Four wells of cells, all within 4 mm of one axis, are lit blue and photographed from below in a smell detector. One part must hold lens, filters, lamp and camera in line. Heights are from the deck it stands on, between rails 30.6 mm apart and 13 high, with M2 screws from below at (±11, 17.5) and (0, -17.5). The cells lie 28.9 high. A 6 mm warm stage with its top at 28, where a 1 mm sapphire window lies flush over a 14 mm hole, is screwed on with four M2 at (±11.5, ±17.5); its leads arrive at x = ±7.5 on the +y side. The camera board, 26 mm square, sits underneath on two M2 screws and two 2.02 mm pins, at opposite corners of a 20.4 mm square. The lens is M12 x 0.5, 11 long, with a 14 mm rim, and is focused with the stage on. Filters are 11 x 2 and 4 x 1 mm; the 3 mm lamp wears a 4.3 mm sleeve. Stray light must stay out. 100 a year.

Everything optical hangs on one axis, so I mill one aluminium block, 30 x 42 x 22 mm, from both ends and anodise it black against stray light.

From below come a 22 mm room for the sensor and an 8 mm aperture. The filter rests on the ledge above it, under the M12 thread, where a threaded ring 1.5 mm high holds it down, and the lens's front ends at 19 mm, clear of the stage. The lamp's bore is cut at 45° on an angle plate. Window and chip then mirror the middle of the beam to about 6.5 to 8.5 mm off the axis at the lens's front, where it misses the glass. But the lamp spreads: a ray 8° steeper comes down only about 2 mm off the axis, on the glass, and the filter under the lens, which passes green at 525 nm, has to stop it.

With the stage on, the lens can't be reached from above. A slot 10 wide and 6.5 deep opens one end, so a pick can turn the rim; an M2 set screw from the side then locks it. Both are done before the block goes on the deck, since the rails cover the screw. The 2.00 mm pin holes grip the oversize pins. Two grooves, 2 mm deep in the top, let the stage's leads in. Left open, the slot (65 mm²) and the grooves (6 mm² each) would let stray light in over the lens through 77 mm². So once the lens is locked, and still before the block goes on the deck, I shut them with black polyester tape: a piece 16 x 12 mm over the slot, which laps 3 mm past its sides and 2.75 mm onto the block below and the stage above, and a small piece over each groove, pressed down round its leads.

The model, in OpenSCAD:

```openscad
// Optical block.

$fn = 96;
eps = 0.01;

function corners(x, y) = [for (i = [-1, 1], j = [-1, 1]) [i * x, j * y]];
function both_sides(x, y) = [[-x, y], [x, y]];

CAMERA_PITCH = 10.2;
CAMERA_SCREWS = [[-CAMERA_PITCH, -CAMERA_PITCH], [CAMERA_PITCH, CAMERA_PITCH]];
CAMERA_DOWELS = [[-CAMERA_PITCH, CAMERA_PITCH], [CAMERA_PITCH, -CAMERA_PITCH]];
DECK_Z = 22;
DECK_T = 2;
DECK_TOP = DECK_Z + DECK_T;
BLOCK = [30, 42, 22];
BLOCK_ROUND = 2;
BLOCK_SCREWS = concat(both_sides(11, 17.5), [[0, -17.5]]);
STAGE_SCREWS = corners(11.5, 17.5);
SENSOR_ROOM = [22, 3];
APERTURE_D = 8;
LENS_THREAD = 12;  // M12 x 0.5, the S-mount
LENS_PITCH = 0.5;
FILTER_Z = 4;
THREAD_Z = 5.5;
LENS_WELL = [18, 13.5];
LAMP_SLANT = 45;
LAMP_BORE = 4.1;
LAMP_STOP_D = 3;
LAMP_SEAT = 16;
LEAD_SLOT_X = 7.5;
LEAD_SLOT = [3, 8, 2];  // black tape shuts them round the leads
FOCUS_SLOT = [10, 6.5];  // a pick turns the lens through it; then black tape, 16 x 12, shuts it
LENS_LOCK_Z = 11;
M2_DEEP = 5.5;
DOWEL_DEEP = 5;
INSULATOR_T = 3;
HEAT_PLATE_T = 3;
STAGE_Z = DECK_TOP + BLOCK[2] + INSULATOR_T;
CHIP_Z = STAGE_Z + HEAT_PLATE_T;
LAMP_AIM_Z = CHIP_Z + 0.5;  // under the cells, since the window bends the beam upward
DOWEL_FIT = 2;

// A round bar from z0 to z1.
module rod(d, z0, z1) {
    translate([0, 0, z0]) cylinder(d = d, h = z1 - z0);
}

// A block with round upright edges, centred on the z axis.
module slab(size, radius) {
    linear_extrude(size[2])
        offset(r = radius)
            square([size[0] - 2 * radius, size[1] - 2 * radius], center = true);
}

// A round-ended duct from a to b.
module link(a, b, width, z0, z1) {
    translate([0, 0, z0])
        linear_extrude(z1 - z0)
            hull()
                for (p = [a, b]) translate(p) circle(d = width);
}

// A blind drilled hole that goes down from the origin.
module drilled(d, deep, point = 118) {
    rotate_extrude()
        polygon([
            [0, eps], [d / 2, eps], [d / 2, -deep],
            [0, -deep - d / 2 / tan(point / 2)]
        ]);
}

module tapped_m2(deep) {
    drilled(1.6, deep + 1.2);
    rod(2, -deep, eps);
}

// +z points from the lamp at the cells
module lamp_axis() {
    translate([0, 0, LAMP_AIM_Z - DECK_TOP]) rotate([LAMP_SLANT, 0, 0]) children();
}

w = BLOCK[0];
d = BLOCK[1];
h = BLOCK[2];

difference() {
    slab(BLOCK, BLOCK_ROUND);

    rod(SENSOR_ROOM[0], -eps, SENSOR_ROOM[1]);
    rod(APERTURE_D, -eps, h + eps);
    rod(LENS_THREAD - LENS_PITCH, FILTER_Z, h + eps);
    rod(LENS_THREAD, THREAD_Z, h + eps);
    rod(LENS_WELL[0], LENS_WELL[1], h + eps);

    lamp_axis() {
        rod(LAMP_STOP_D, -LAMP_SEAT - eps, -5);
        rod(LAMP_BORE, -2 * LAMP_SEAT - 2, -LAMP_SEAT);
    }

    for (x = [-LEAD_SLOT_X, LEAD_SLOT_X])
        link([x, d / 2 - LEAD_SLOT[1]], [x, d], LEAD_SLOT[0], h - LEAD_SLOT[2], h + eps);
    link([0, 0], [0, -d / 2], FOCUS_SLOT[0], h - FOCUS_SLOT[1], h + eps);

    translate([0, 0, LENS_LOCK_Z]) rotate([0, 90, 0]) rod(2, 0, w / 2 + eps);

    for (p = STAGE_SCREWS)
        translate([p[0], p[1], h]) tapped_m2(M2_DEEP);
    for (p = concat(BLOCK_SCREWS, CAMERA_SCREWS))
        translate(p) rotate([180, 0, 0]) tapped_m2(M2_DEEP);
    for (p = CAMERA_DOWELS)
        translate(p) rotate([180, 0, 0]) drilled(DOWEL_FIT, DOWEL_DEEP + 0.6);
}
```
